Sheet-metal plates are screwed to the thin tubes of a picking cart, and this part stops the screws from squashing the tubes. Each tube is 25 mm deep with 1.5 mm walls of mild steel. An M5 screw enters from the side away from the plate through a 5.5 mm hole, crosses the tube and ends in a nut on the plate, with about 6 kN of clamping. The wall on the plate's side can be drilled to suit, so that the part goes in after the cart is welded and painted; it must end level with that wall's outside. There are ten in each cart, 3,000 a year, used indoors.

The part has to stand on the inside of the far wall and end level with the near one, so it is 25 - 1.5 = 23.5 mm long. The screw then clamps plate, sleeve and far wall into a solid stack.

I turn it from free-cutting steel bar, which suits a small part made by the thousand. The bore is 5.5 mm for the M5 screw. Outside it is 11 mm, with 0.5 mm chamfers that lead it into the drilled wall. Inside the chamfers, each end face has about 55 mm², so 6 kN presses on the tube's wall with 110 MPa, well under the yield of mild steel. A much thinner sleeve would start to dent it.

Blackening is enough, as the sleeve sits inside the tube, behind the plate.

The model, in CadQuery:

```python
"""Crush sleeve."""

import cadquery as cq

CLEAR = {3: 3.4, 4: 4.5, 5: 5.5, 6: 6.6, 8: 9, 10: 11}
LEAD_IN = 0.5
TUBE_T = 1.5
TUBE_W = 25
CRUSH_SLEEVE = (11, CLEAR[5], TUBE_W - TUBE_T)


def sleeve(outside, inside, length):
    return (
        cq.Workplane("XY")
        .circle(outside / 2)
        .extrude(length)
        .faces("<Z or >Z")
        .edges()
        .chamfer(LEAD_IN)
        .faces(">Z")
        .workplane()
        .hole(inside)
    )


result = sleeve(*CRUSH_SLEEVE)
```
